Here is the top deck of a rack for 21 sample tubes, each 30 mm across. It holds the tubes upright near their mouths, and people carry the whole rack by the two ends of this deck.

Take the centre of the top face as zero. The sampling robot expects 3 columns at 35 mm and 7 rows at 33.4 mm. The next deck's top face lies at −30 mm. It has eight sockets, 1.6 × 6 mm and 2.7 mm deep, at x = ±54 mm and y = ±70 and ±105 mm, where the two decks will be welded. The racks beside it stand at 112.5 mm, and 245 mm is free lengthways. The robot's probe passes about 90 mm above. A full rack weighs about 2 kg. Acid will drip on it. One is needed for each of 400 instruments a year.

Acid and the fine grid lead to polypropylene, moulded in two halves that part straight up and down.

The deck is 112 × 240 mm and 3 mm thick. Bars of 2.2 mm leave openings of about 32.7 × 31.1 mm, so a 30 mm tube drops in easily and can't lean far.

Eight legs go down 27 mm to the next deck and end in pegs 2.5 mm long, just short of the sockets' depth, so the legs' shoulders seat first. Lifting 2 kg puts 2.5 N on each weld.

For carrying, each end has a plate 72 mm wide and 2.6 mm thick that hangs down as far as the legs and gives the fingers a flat face. Each plate has an ear at both upper corners, 14 mm wide and 2.5 mm high, far below the probe. Nothing stands on this deck, so it has no sockets.

CAD program (CadQuery, mm):

```python
"""Coarse rack top."""

import cadquery as cq

RACK = (112, 240)
TIER_T, TIER_BAR, TIER_Z = 3, 2.2, (90, 60, 30)
GRID, RACK_PLATE_W, RACK_POSTS = (105, 234), 72, (-105, -70, 70, 105)
RACK_EAR = (14, 2.5)  # at both upper corners of each end plate


def about(middle, size):
    return middle - size / 2, middle + size / 2


def grid(us, vs):
    return [(u, v) for u in us for v in vs]


RACK_LEGS = grid(about(0, RACK[0] - 4), RACK_POSTS)
TIER_LEG = TIER_Z[0] - TIER_Z[1] - TIER_T
columns = 3
rows = 7
leg = TIER_LEG

pitch = (GRID[0] / columns, GRID[1] / rows)
ends = about(0, RACK[1] - 3.6)
top = cq.Workplane("XY")
under = top.workplane(offset=-TIER_T)
foot = under.workplane(offset=-leg)

outline = cq.Sketch().rect(*RACK).vertices().fillet(5)
deck = top.placeSketch(outline).extrude(-TIER_T, taper=1)
legs = under.pushPoints(RACK_LEGS).rect(3, 10).extrude(-leg, taper=0.6, combine=False)
plates = under.pushPoints(grid([0], ends)).rect(RACK_PLATE_W, 2.6).extrude(-leg, taper=0.6, combine=False)
ears = (
    top.pushPoints(grid(about(0, RACK_PLATE_W - RACK_EAR[0]), ends))
    .rect(RACK_EAR[0], 2.6)
    .extrude(RACK_EAR[1], taper=1, combine=False)
)
pegs = foot.pushPoints(RACK_LEGS).rect(1.6, 6).extrude(-2.5, taper=1, combine=False)
cells = (
    under.rarray(*pitch, columns, rows)
    .rect(pitch[0] - TIER_BAR, pitch[1] - TIER_BAR)
    .extrude(TIER_T, taper=1, combine=False)
)

result = deck.union(legs).union(plates).union(ears).union(pegs).cut(cells)
```
